- Throttles trapped air at the end of a cylinder's stroke; set with a screwdriver.
- Its hole, by depth from the block's face: #10-32 thread to 6.2 mm; smooth 3.5 mm bore from 8.3 to 12.7 mm; edge of a 2 mm seat at 13.8 mm.
- A 1.64 mm cross pin, 6.6 mm deep, has its axis 2 mm beside the needle's. It must stop the needle two turns (1.59 mm) from shut.
- An O-ring, 2 x 1 mm, must stay in the smooth bore throughout, and clear of the 1.4 mm hole that lets the trapped air into this bore from the side, 11.35 to 12.75 mm deep.
- A lock nut 3.2 mm thick bears on the face, and the setting must be reachable above it.
- Air with moisture and oil, up to 2 MPa, which pushes outward with 19 N.
- 2,000 a year.

Moist air and a fine edge call for stainless steel, and 303 turns cleanly. The needle is turned tip first from bar.

A cone from 1.5 to 2.5 mm diameter over 2 mm meets the 2 mm seat halfway, so the gap opens gradually over the first turn and a quarter. Behind it a 3.4 mm land guides the needle in its bore. A groove with a 2 mm floor gives the 1 mm O-ring 0.75 mm of room, a squeeze of 25%.

The cross pin reaches to 1.18 mm from the axis. A neck of 2.2 mm diameter passes it by 0.08 mm, and the land beside the neck catches it at two turns. The neck is 3.8 mm long, which covers pin and travel. The whole needle is 18.4 mm long, so its slotted end stands 0.4 mm above the lock nut even when shut.

The part in build123d (millimetres):

```python
"""Cushion needle. Z runs outward from its tip at z = 0, which lies 14.8 mm below the block's face when shut."""

from collections import namedtuple
from build123d import *

INCH = 25.4
EDGE = 0.3  # broken edge
Thread = namedtuple("Thread", "name d pitch drill")
NO10 = Thread("#10-32", 4.83, INCH / 32, 4.0)
NEEDLE_BORE = 3.5
NEEDLE_L = 18.4
NEEDLE_CHAMFER = 0.5
NEEDLE_SLOT_W, NEEDLE_SLOT_DEPTH = 0.8, 1.1
NEEDLE_TIP_D, NEEDLE_CONE_L, NEEDLE_SHANK_D = 1.5, 2, 2.5
NEEDLE_LAND_D, NEEDLE_LAND_Z, NEEDLE_THREAD_Z, NEEDLE_CREST_Z = NEEDLE_BORE - 0.1, 2.7, 10.3, 11
NEEDLE_RING_D = 2
NEEDLE_GROOVE_W = 1.3
NEEDLE_GROOVE_Z = 3.5
NEEDLE_NECK_D, NEEDLE_NECK_Z, NEEDLE_NECK_L = 2.2, 5.8, 3.8
TOP = (Align.CENTER, Align.CENTER, Align.MAX)


def half_section(points):
    """The sketch that is revolved about Z."""
    with BuildSketch(Plane.XZ) as sketch:
        with BuildLine():
            for start, end in zip(points, points[1:] + points[:1]):
                if len(end) == 3:
                    RadiusArc(start[:2], end[:2], end[2])
                else:
                    Line(start[:2], end)
        make_face()
    return sketch.sketch


def groove(outer, inner, z, width):
    """Cuts a ring-shaped groove that starts at z."""
    revolve(half_section([(inner / 2, z), (outer / 2, z), (outer / 2, z + width), (inner / 2, z + width)]), Axis.Z, mode=Mode.SUBTRACT)


NEEDLE_OUTSIDE = [(NEEDLE_TIP_D / 2, 0), (NEEDLE_SHANK_D / 2, NEEDLE_CONE_L), (NEEDLE_SHANK_D / 2, NEEDLE_LAND_Z - EDGE), (NEEDLE_LAND_D / 2, NEEDLE_LAND_Z),
                  (NEEDLE_LAND_D / 2, NEEDLE_THREAD_Z), (NO10.d / 2, NEEDLE_CREST_Z)]

with BuildPart() as needle:
    revolve(half_section([(0, 0), *NEEDLE_OUTSIDE, (NO10.d / 2, NEEDLE_L), (0, NEEDLE_L)]), Axis.Z)
    chamfer(needle.edges().sort_by(Axis.Z)[-1], NEEDLE_CHAMFER)
    groove(NO10.d, NEEDLE_RING_D, NEEDLE_GROOVE_Z, NEEDLE_GROOVE_W)
    groove(NO10.d, NEEDLE_NECK_D, NEEDLE_NECK_Z, NEEDLE_NECK_L)
    with Locations((0, 0, NEEDLE_L)):
        Box(2 * NO10.d, NEEDLE_SLOT_W, NEEDLE_SLOT_DEPTH, align=TOP, mode=Mode.SUBTRACT)

result = needle.part
```
